A pole is welded on the 2 mm aluminium top plate of a box, with two struts in front of it. The plate is too thin to carry them, so we need a stiffener under the pole and the same piece again under the struts' feet.

Datum: the plate's underside, midway between the box sides. The box sides have their inner faces at 163 mm left and right. The pole is 50 mm across and stands at the middle. The struts' feet are centred 127 mm to each side, and each covers about 42 x 42 mm. The worst pull on the pole presses 831 N, up or down, at the middle of the piece under it. A battery lies below, and its leads need everything from 75 mm under the plate downwards. Outdoors, wet. Two per unit, 3,000 a year.

The piece is a beam on a 326 mm span with 831 N at its middle: 831 x 326 / 4 = 68 Nm at most.

I take a 60 x 30 x 3 channel in 6063-T6, a stock section that welds to the plate. Its section modulus at the free edges is about 1,360 mm³, which gives 50 MPa. Beside a weld this alloy is good for some 65 MPa, so in bending it needs no help from the plate.

The 60 mm web lies flat against the plate. It backs the whole 50 mm pole, and the struts' 42 mm feet as well, so one section serves both places. The flanges point down and use 30 of the 75 mm available. Being open below, the channel traps no water.

The only work is two square saw cuts at 326 mm, so that it fills the width between the box sides. It has no holes.

The model, in FreeCAD:

```python
"""Brace beam, drawn upside down: the web's outer face, at Z = 0, lies against the plate's underside."""

import FreeCAD as App
import Part
from FreeCAD import Vector

BOX_W = 330
SHEET = 2
INNER_W = BOX_W - 2 * SHEET
BEAM_W = 60
BEAM_H = 30
BEAM_WALL = 3

# One under the feet of the braces, one under the post
beam = Part.makeBox(INNER_W, BEAM_W, BEAM_H, Vector(-INNER_W / 2, -BEAM_W / 2, 0))
channel = Part.makeBox(
    INNER_W,
    BEAM_W - 2 * BEAM_WALL,
    BEAM_H,
    Vector(-INNER_W / 2, -BEAM_W / 2 + BEAM_WALL, BEAM_WALL),
)

result = beam.cut(channel).removeSplitter()
Part.show(result)
```
